This part is the rod between the seal and the adjusting screw of a hand-driven measuring piston, and it takes up to 50 N of push or pull while keeping their seats 193 mm apart. Each neighbour is a cup, 15 mm deep, that snaps on without a tool; measured from the cup's floor, the seal's bore is 21.64 mm wide, growing to 21.84 mm, with a 0.5 mm fillet at the floor and a bead of 21.4 mm starting at 9.9 mm, while the screw's bore is 22.2 to 22.4 mm wide with a bead of 21.2 mm starting at 10.0 mm, and both beads are meant to draw the part home, without end play. It must stay straight through repeated autoclaving at 121 °C and bear reagent vapour; one goes into each of 8,000 pumps a year.

Straightness after many autoclave cycles decides the material. A plastic rod of this length can bow or creep at 121 °C; borosilicate glass doesn't, and vapour leaves it alone. Drawn tube also needs no mould: it is cut to 193 mm and ground only at its ends.

The tube is 22 mm outside, a press fit in the seal's cup and an easy one in the screw's. Its wall is 2 mm.

Both ends are alike, so it can't be fitted the wrong way round. A groove 0.5 mm deep is centred 11.15 mm from each end. Its flank towards the end slopes at 45°, from 9.75 to 10.25 mm, and the beads bear on this slope, so that their spring pulls the tube against the cup's floor. With the groove at 11 mm they don't pull: the slope is then 21.4 mm across at 9.9 mm and 21.2 mm across at 10.0 mm, just where the two beads start, so they only touch it, and the press fit, which widens the seal's cup by 0.08 mm on the radius near the bead, can leave up to 0.08 mm of end play there. The further 0.15 mm springs the screw's bead by 0.15 mm and leaves the seal's about 0.07 mm. The groove's flat is 1.8 mm wide, for a grinding wheel.

The weakest section is the groove: 50 N / 92 mm² = 0.54 MPa. A 0.5 mm chamfer at each end clears the fillet in the seal's cup and takes off the sharp edge.

CAD program (FreeCAD, mm):

```python
"""Piston core."""

import FreeCAD as App
import Part
from FreeCAD import Vector

BARB = 0.5
CORE_D = 22
CORE_WALL = 2
CORE_LENGTH = 193
GROOVE_Z = 11.15  # at 11 the cups' beads only touch the slope; 0.15 more springs them, and they draw the core home
GROOVE = [(CORE_D / 2, GROOVE_Z - 1.4), (CORE_D / 2 - BARB, GROOVE_Z - 0.9), (CORE_D / 2 - BARB, GROOVE_Z + 0.9), (CORE_D / 2, GROOVE_Z + 1.7)]
CUP_FILLET = 0.5
CORE_CHAMFER = [(CORE_D / 2 - CUP_FILLET, 0), (CORE_D / 2, CUP_FILLET)]  # clears that fillet


def turned(*points):
    outline = Part.makePolygon([Vector(r, 0, z) for r, z in [*points, points[0]]])
    return Part.Face(outline).revolve(Vector(0, 0, 0), Vector(0, 0, 1), 360)


end = [(CORE_D / 2 - CORE_WALL, 0), *CORE_CHAMFER, *GROOVE]
core = turned(*end, *[(r, CORE_LENGTH - z) for r, z in reversed(end)])

result = core
Part.show(result)
```
